The front of a small three-jaw gripper has an opening over its moving wedge, which this cover closes against chips and dropped mouldings. It lies in a round recess 18.4 mm across and 1 mm deep, and nothing may stand above the face around it. Measured from the recess's centre, three jaws at 120° pass through the recess; each is 4.98 mm wide, has its inner face at radius 5 when closed, and moves 2.1 mm outward from there. The wedge comes within 0.4 mm of the recess floor. Midway between the jaws the body offers three M2 threads on a 13 mm circle, for countersunk screws with 3.5 mm heads. The cover carries no working load, is wiped clean often, and is needed 2,000 times a year.

With no load to carry, the cover can be flat sheet. I use 1 mm stainless 304, which fills the recess flush and needs no coating to stand wiping. At 2,000 a year a blanking tool is hard to pay off, so the outline is laser-cut; the holes are countersunk in a jig, and the piece is tumbled and polished.

The disc is 18 mm across, 0.2 mm clear all round. Three notches 5.5 mm wide leave about 0.26 mm beside each jaw. They start 4.5 mm from the centre, 0.5 mm short of a closed jaw, so the jaws never touch the cover. With the jaws open, the gap before each grows to about 2.6 mm. A fixed cover can't close that: it keeps larger pieces out, but small chips can still reach the wedge, so the front should be wiped with the jaws closed.

The screw holes are 2.6 mm, sunk at 90° to 4 mm. The 3.5 mm heads then lie below the surface. The underside is plain, since the wedge stops only 0.4 mm away.

The part in FreeCAD (millimetres):

```python
"""Cap."""

import math

import FreeCAD as App
import Part
from FreeCAD import Vector

JAWS = 3
JAW_ANGLES = [90 + 360 / JAWS * k for k in range(JAWS)]
BOLT_ANGLES = [a - 180 / JAWS for a in JAW_ANGLES]  # the cap screws lie midway between the jaws
CAP_D, CAP_GAP, CAP_NOTCH_GAP = 18, 0.2, 0.5  # CAP_NOTCH_GAP: before each closed jaw
CAP_T = 1
CAP_NOTCH_W, CAP_CORNER = 5.5, 0.5
CAP_SCREW_CIRCLE, CAP_SINK_D = 13, 4
CAP_HOLE = 2.6
JAW_R = 5  # from the centre to a jaw's inner face, closed
ORIGIN, Z = Vector(0, 0, 0), Vector(0, 0, 1)


def upright_edges(shape, radius):
    """The straight upright edges at this distance from the axis."""
    return [e for e in shape.Edges
            if len(e.Vertexes) == 2
            and abs(e.BoundBox.ZLength - CAP_T) < 1e-3
            and abs(e.Length - CAP_T) < 1e-3
            and abs(math.hypot(e.CenterOfMass.x, e.CenterOfMass.y) - radius) < 1e-3]


def cap_blank():
    """A disc with a notch for each jaw."""
    # turned so that the disc's seam falls in a notch
    blank = Part.makeCylinder(CAP_D / 2, CAP_T).rotated(ORIGIN, Z, JAW_ANGLES[0])
    notch_x = JAW_R - CAP_NOTCH_GAP
    for a in JAW_ANGLES:
        notch = Part.makeBox(CAP_D / 2, CAP_NOTCH_W, CAP_T, Vector(notch_x, -CAP_NOTCH_W / 2, 0))
        blank = blank.cut(notch.rotated(ORIGIN, Z, a))
    blank = blank.removeSplitter()
    blank = blank.makeFillet(CAP_CORNER, upright_edges(blank, CAP_D / 2))
    return blank.makeFillet(CAP_GAP, upright_edges(blank, math.hypot(notch_x, CAP_NOTCH_W / 2)))


cap = cap_blank()
sink_depth = (CAP_SINK_D - CAP_HOLE) / 2  # a 90 degree countersink
for a in BOLT_ANGLES:
    x = CAP_SCREW_CIRCLE / 2 * math.cos(math.radians(a))
    y = CAP_SCREW_CIRCLE / 2 * math.sin(math.radians(a))
    cap = cap.cut(Part.makeCylinder(CAP_HOLE / 2, CAP_T, Vector(x, y, 0)))
    cap = cap.cut(Part.makeCone(CAP_HOLE / 2, CAP_SINK_D / 2, sink_depth, Vector(x, y, CAP_T - sink_depth)))

result = cap
Part.show(result)
```
